Design the case body that hangs 90 kg of cells between the four posts of a battery module, which is hoisted by those posts and stands in stacks with 530.5 mm between column centres and 250 mm between tiers. From the module's middle plane, front face and underside, the 40 mm square posts have their axes at ±240 mm, 20 and 720 mm back; M6 tie bolts come down at ±150 mm, 68.7 and 717.4 mm back; 16 mm foot stems may rise 38 mm into the lowest module at ±218 mm, 51 and 689 mm back; and a 1.5 mm lid tops it at 228 mm. Seven gaps between the cells, 78 mm apart from 159 mm back, draw 50 m³/h of air from both sides, no 12 mm finger may enter there, hooks need 20 mm holes low in the sides, and 32,000 are wanted a year.

Floor, walls and all four side rails are one sheet of 2 mm DC01, so the only welds are those to the posts. The floor runs out to the full 520 mm and folds up into 40 mm bottom rails. The walls then rise 436 mm apart and fold out again into the top rails. At 32,000 a year a blanking die pays, and this soft steel takes the pressed beads.

The beads are 3 mm high and staggered: side and middle ones overlap by 40 mm across the width, so the floor has no plain strip from front to rear along which it could fold.

Each wall has seven air slots of 80 × 10 mm, too narrow for a 12 mm finger. Collars drawn up from the floor give the M6 tie bolts 4 mm of thread, against 2 mm in the plain sheet. Holes of 19 mm let the foot stems through.

CAD program (build123d, mm):

```python
"""Tray. Floor, walls and all four rails in one sheet; the ends of floor and walls are welded to the posts."""

import math
from build123d import *

FRAME_W = 520
FRAME_D = 740
SIDES = (-1, 1)
COLLAR_H = {4: 1.5, 5: 1.5, 6: 2, 8: 2.5}  # of threads in sheet
TUBE = 40
RAIL_H = TUBE
LIFT_HOLE, LIFT_PITCH = 20, 275
FOOT_IN = (42, 51)  # from the frame's sides, and from its ends
FOOT_PITCH = (FRAME_W - 2 * FOOT_IN[0], FRAME_D - 2 * FOOT_IN[1])
FOOT_HOLE = 19
CASE_W, CASE_H, TOP_RAIL_H = FRAME_W - 2 * TUBE, 228, 38
TRAY_T, LID_T, RAIL_FLANGE, REAR_LIP = 2, 1.5, 20, 20
VENT_W, VENT_L, VENT_Z = 10, 80, 110
BEAD_L, BEAD_W, BEAD_R, BEAD_H, BEAD_X = 190, 22, 4, 3, 150
CELL_T = 71.7
CELLS_IN_ROW = 8
CELL_PITCH = 78
BLOCK_Y = 393
LINER_T = 0.5
BLOCK_L = (CELLS_IN_ROW - 1) * CELL_PITCH + CELL_T
CELL_Y = [BLOCK_Y + (k - (CELLS_IN_ROW - 1) / 2) * CELL_PITCH for k in range(CELLS_IN_ROW)]
GAP_Y = [y + CELL_PITCH / 2 for y in CELL_Y[:-1]]
BEAD_Y = [*CELL_Y[:-1], CELL_Y[-1] - 5]  # the last pair keeps clear of the foot holes
BEADS = [(s * BEAD_X, y) for s in SIDES for y in BEAD_Y] + [(0, y) for y in GAP_Y]
LINER_Z = TRAY_T + BEAD_H
END_T = 30
END_Y = [BLOCK_Y + s * (BLOCK_L / 2 + LINER_T) for s in SIDES]
TIE_X = 150
TIE_OUT = END_T / 2
TIE_Y = [y + s * TIE_OUT for y, s in zip(END_Y, SIDES)]
LOW = (Align.CENTER, Align.CENTER, Align.MIN)


def strip(middle, t, r=None):
    """Section of sheet t thick along a middle line, with the inside radius r (or t) at each bend."""
    r = r or t
    points = [Vector(*p) for p in middle]
    ways = [(b - a).normalized() for a, b in zip(points, points[1:])]
    lefts = [Vector(-w.Y, w.X) * (t / 2) for w in ways]
    with BuildSketch() as section:
        with BuildLine():
            for side in SIDES:
                at = points[0] + lefts[0] * side
                for k, corner in enumerate(points[1:-1]):
                    reach = (r + t / 2) * math.tan(math.radians(ways[k].get_angle(ways[k + 1])) / 2)
                    start = corner - ways[k] * reach + lefts[k] * side
                    Line(at, start)
                    at = corner + ways[k + 1] * reach + lefts[k + 1] * side
                    TangentArc(start, at, tangent=ways[k])
                Line(at, points[-1] + lefts[-1] * side)
            for k in (0, -1):
                Line(points[k] - lefts[k], points[k] + lefts[k])
        make_face()
    return section.sketch


def both_halves(half):
    """A middle line that is symmetric about its first coordinate's zero."""
    return [(-u, v) for u, v in reversed(half)] + half


def along_x(section, x0, x1):
    """Extrudes a section in (y, z) from x0 to x1."""
    extrude(Plane.YZ.offset(min(x0, x1)) * section, abs(x1 - x0), dir=(1, 0, 0))


def along_y(section, y0, y1):
    """Extrudes a section in (x, z) from y0 to y1."""
    extrude(Plane.XZ.offset(-y0) * section, y1 - y0, dir=(0, 1, 0))


def span(middle, size):
    return middle - size / 2, middle + size / 2


def block(xs, ys, zs, mode=Mode.ADD):
    """A box between pairs of coordinates."""
    with Locations(tuple(sum(pair) / 2 for pair in (xs, ys, zs))):
        Box(*(abs(b - a) for a, b in (xs, ys, zs)), mode=mode)


def grid(pitch, at=(0, 0)):
    """The four corners of a rectangle."""
    return [(at[0] + i * pitch[0] / 2, at[1] + j * pitch[1] / 2) for i in SIDES for j in SIDES]


def pierce(places, d, depth):
    """Round holes that reach depth to both sides of each place."""
    with Locations(*places):
        Cylinder(d / 2, 2 * depth, mode=Mode.SUBTRACT)


def collars(places, m, t):
    """Collars drawn from the face of sheet t thick, and tapped."""
    with Locations(*places):
        Cylinder((m + t) / 2, COLLAR_H[m], align=LOW)
    pierce(places, m, t + COLLAR_H[m])


def round_corners(piece, t, r):
    """Rounds the sharp corners of a sheet piece's blank."""
    edges, meet = piece.edges(), {}
    for edge in edges:
        for end in edge.vertices():
            meet.setdefault(end, []).append(edge)
    across = [edge for edge in edges.filter_by(GeomType.LINE) if abs(edge.length - t) < 1e-4]
    fillet([edge for edge in across if all(side == edge or side.geom_type == GeomType.LINE and side.length > 2.1 * r
                                           for end in edge.vertices() for side in meet[end])], r)


FEET_AT = grid(FOOT_PITCH, (0, FRAME_D / 2))
WALL_X, RAIL_X = (CASE_W - TRAY_T) / 2, (FRAME_W - TRAY_T) / 2


def tray_shell(height, foot):
    """Floor, walls that rise from a foot and fold out into the top rails between the posts, and a rear lip."""
    t = TRAY_T
    under, top = height - TOP_RAIL_H + t / 2, height - LID_T - t / 2
    along_y(strip(both_halves([*foot, (WALL_X, under), (RAIL_X, under), (RAIL_X, top), (FRAME_W / 2 - RAIL_FLANGE, top)]), t), TUBE, FRAME_D - TUBE)
    along_x(strip([(FRAME_D - TUBE, t / 2), (FRAME_D - t / 2, t / 2), (FRAME_D - t / 2, REAR_LIP)], t), *span(0, CASE_W - 4 * t - 2))


t = TRAY_T
ties, ends = [(s * TIE_X, y, t) for s in SIDES for y in TIE_Y], (0, FRAME_D - 2 * t - 1)
with BuildPart() as tray:
    tray_shell(CASE_H, [(RAIL_X, t / 2), (RAIL_X, RAIL_H - t / 2), (WALL_X, RAIL_H - t / 2)])
    block(span(0, CASE_W), ends, (0, t))
    for s in SIDES:
        block(span(s * WALL_X, t), ends, (RAIL_H + 1.5 * t, CASE_H - TOP_RAIL_H - 1.5 * t))
    round_corners(tray, t, 1.5)
    pierce([Location((0, FRAME_D / 2 + k * LIFT_PITCH, RAIL_H / 2), (0, 90, 0)) for k in (-1, 0, 1)], LIFT_HOLE, FRAME_W)  # for lifting hooks
    with BuildSketch(Plane.YZ):  # an air inlet beside each gap between the cells
        with Locations(*[(y, VENT_Z) for y in GAP_Y]):
            SlotOverall(VENT_L, VENT_W, rotation=90)
    extrude(amount=CASE_W, both=True, mode=Mode.SUBTRACT)
    for top, mode in ((LINER_Z, Mode.ADD), (BEAD_H, Mode.SUBTRACT)):  # staggered beads carry the cells to the walls
        with BuildSketch(Plane.XY.offset(top - BEAD_H)):
            with Locations(*BEADS):
                RectangleRounded(BEAD_L + 2 * BEAD_H, BEAD_W + 2 * BEAD_H, BEAD_R + BEAD_H)
        extrude(amount=BEAD_H, taper=45, mode=mode)
    collars(ties, 6, t)  # for the tie bolts
    pierce(FEET_AT, FOOT_HOLE, t)

result = tray.part
```
